- Closes the slot in a robot's neck while the screen tilts, and hides the screen's stem and leads. It moves with the screen, from 15° down to 55° up.
- Datum: middle of the tilt axis; x along it, y forward, z up, screen upright.
- Neck dome, fixed: inner radius 54. Its slot is 38 mm wide, from z = -32 over the top to y = 14.5. The slot's lower inner edge lies 63.3 mm from the datum.
- Stem: 14 mm wide and 24 high, running forward to a plate at y = 108. A 2.9 mm screw comes through that plate at x = -11, z = 2.
- Screen's back: an opening of 36.8 x 29.8 mm round the stem.
- A bundle of fine leads runs beside the stem, taped to it with its middle at x = 9.3.
- No gap over 4 mm at the slot's foot.
- Light touch only. 2,000 a year.

Only a surface centred on the tilt axis keeps its gap while it turns. The main part is therefore a piece of sphere, radius 52.8 mm, running 1.2 mm inside the dome. It starts at y = 0.2, and with the screen fully down that edge comes forward to y = 13.9, which laps the slot's upper end by 0.6 mm. A start at y = 1.5 would bring the edge to y = 15.1 and leave the last 0.6 mm of that end uncovered.

At the slot's foot the dome's edge lies further out, at 63.3 mm, and the sphere alone would leave a ledge for a finger. A hollow keel of radius 62 mm fills it and leaves 1.3 mm. It reaches far enough round to cover the foot with the screen fully up.

A sleeve of about 35 x 28 mm runs forward round the stem and into the screen's back. It leaves a channel on each side of the stem, and the leads use one. Ribs in the corners centre it on the stem, so one screw into a boss is enough.

The piece is moulded in ABS with 1.8 mm walls. All of it lies ahead of the axis, so a mould that opens forward needs no slides. The gate is on the sleeve's hidden end.

The part in build123d (millimetres):

```python
"""Neck shroud."""

import math
from build123d import *

THIN_WALL = 2.0  # sets the fillets only; this part's wall is SHROUD_WALL
THIN_CORNER_R = THIN_WALL / 2
SIDES = (-1, 1)
HEAD_BACK = 92
BOSS_D = 6.4
PILOT_D = 2.4


def corners(dx, dy, x=0, y=0):
    return [(x + i * dx, y + j * dy) for i in SIDES for j in SIDES]


STEM_HALF_W = 7
STEM_HALF_H = 12
SHROUD_R, SHROUD_WALL, SHROUD_HALF, SHROUD_FROM, SLEEVE_HALF_W, SLEEVE_HALF_H = 52.8, 1.8, 23, 0.2, 18, 14.5  # SHROUD_FROM: laps the slot's upper end with the screen fully down
SHROUD_SCREW = (-11, 2)
KEEL_R, KEEL_HALF = 62, 17.9  # the shroud's keel fills the slot's foot at every tilt, and leaves no edge that a finger can get behind
FRAME_BACK = HEAD_BACK + 16


def tan(degrees):
    return math.tan(math.radians(degrees))


Y = Vector(0, 1, 0)
Z = Vector(0, 0, 1)
CUT, KEEP = Mode.SUBTRACT, Mode.INTERSECT


def spot(u, v, across, at):
    """A point of a sketch that lies across an axis: (y, z) across X, (x, z) across Y, (x, y) across Z."""
    return Vector(at, u, v) if across.X else Vector(u, at, v) if across.Y else Vector(u, v, at)


def sketch(points, across=Z, at=0.0):
    """A closed outline; a third number rounds that corner."""
    runs = []
    for k, point in enumerate(points):
        before, here, after = (spot(*p[:2], across, at) for p in (points[k - 1], point, points[(k + 1) % len(points)]))
        if len(point) > 2 and point[2]:
            a, b = (before - here).normalized(), (after - here).normalized()
            half = math.acos(a.dot(b)) / 2
            runs.append((here + a * (point[2] / math.tan(half)), here + (a + b).normalized() * (point[2] / math.sin(half) - point[2]), here + b * (point[2] / math.tan(half))))
        else:
            runs.append((here,))
    edges = []
    for k, run in enumerate(runs):
        edges += [Edge.make_line(runs[k - 1][-1], run[0]), *([Edge.make_three_point_arc(*run)] if len(run) > 1 else [])]
    return Face(Wire(edges))


def rect(u0, u1, v0, v1, r=0.0, grow=0.0):
    r = r and r + grow
    return [(u0 - grow, v0 - grow, r), (u1 + grow, v0 - grow, r), (u1 + grow, v1 + grow, r), (u0 - grow, v1 + grow, r)]


def about(u, v, half_u, half_v, r=0.0, grow=0.0):
    return rect(u - half_u, u + half_u, v - half_v, v + half_v, r, grow)


def drafted(outline, across, start, end, degrees):
    """The two sketches of a drafted block; outline(grow) gives its points."""
    return [sketch(outline(0), across, start), sketch(outline(abs(end - start) * tan(degrees)), across, end)]


def peg(start, way, length, d, degrees=0.6):
    """A round boss or hole that widens (or, at a negative angle, narrows) along its way."""
    return Solid.make_cone(d / 2, d / 2 + length * tan(degrees), length, Plane(Vector(start), z_dir=way))


def keel_sketches(inset):
    return drafted(lambda g: rect(inset - KEEL_HALF, KEEL_HALF - inset, -70, 5 - SLEEVE_HALF_H, 0, -g), Y, SHROUD_FROM, KEEL_R + 2, 0.6)


def sleeve_sketches(inset, rear=40):
    return drafted(lambda g: about(0, 0, SLEEVE_HALF_W - 0.4, SLEEVE_HALF_H - 0.4, 4, g - inset), Y, FRAME_BACK, rear, 0.6)


boss, keels = spot(*SHROUD_SCREW, Y, FRAME_BACK - 8), []
for inset in (0, SHROUD_WALL):
    with BuildPart() as keel:
        Sphere(KEEL_R - inset, rotation=(0, 0, -90))
        loft(keel_sketches(inset), ruled=True, mode=KEEP)
        if inset:
            fillet(keel.edges().sort_by(SortBy.LENGTH)[-2:], THIN_CORNER_R)
    keels.append(keel.part)
with BuildPart() as piece:
    Sphere(SHROUD_R, rotation=(0, 0, -90))
    loft(drafted(lambda g: rect(-SHROUD_HALF, SHROUD_HALF, -SLEEVE_HALF_H - 8, 70, 0, -g), Y, SHROUD_FROM, 60, 1), ruled=True, mode=KEEP)
    loft(sleeve_sketches(0), ruled=True)
    fillet(piece.edges(Select.NEW), THIN_CORNER_R)
    add(keels[0])
    add(keels[1], mode=CUT)
    loft(sleeve_sketches(SHROUD_WALL), ruled=True, mode=CUT)
    for x, z in corners(STEM_HALF_W + 0.4, STEM_HALF_H - 0.1):  # ribs centre it on the stem's corners
        loft(drafted(lambda g: about(x, z, 1.5, 1.8, 0, -g), Y, FRAME_BACK, KEEL_R + 2, 0.6), ruled=True)
    loft(drafted(lambda g: about(0, 0, STEM_HALF_W, STEM_HALF_H, 0, 0.12 + g), Y, FRAME_BACK, 40, 0.5), ruled=True, mode=CUT)
    loft(drafted(lambda g: rect(1.5 - SLEEVE_HALF_W, boss.X, boss.Z - 0.8, boss.Z + 0.8, 0, g), Y, boss.Y, FRAME_BACK, 0.6), ruled=True)
    add(peg(boss, Y, 8, BOSS_D))
    add(peg(boss, Y, 8, PILOT_D, -0.5), mode=CUT)
    Sphere(SHROUD_R - SHROUD_WALL, rotation=(0, 0, -90), mode=CUT)

result = piece.part
```
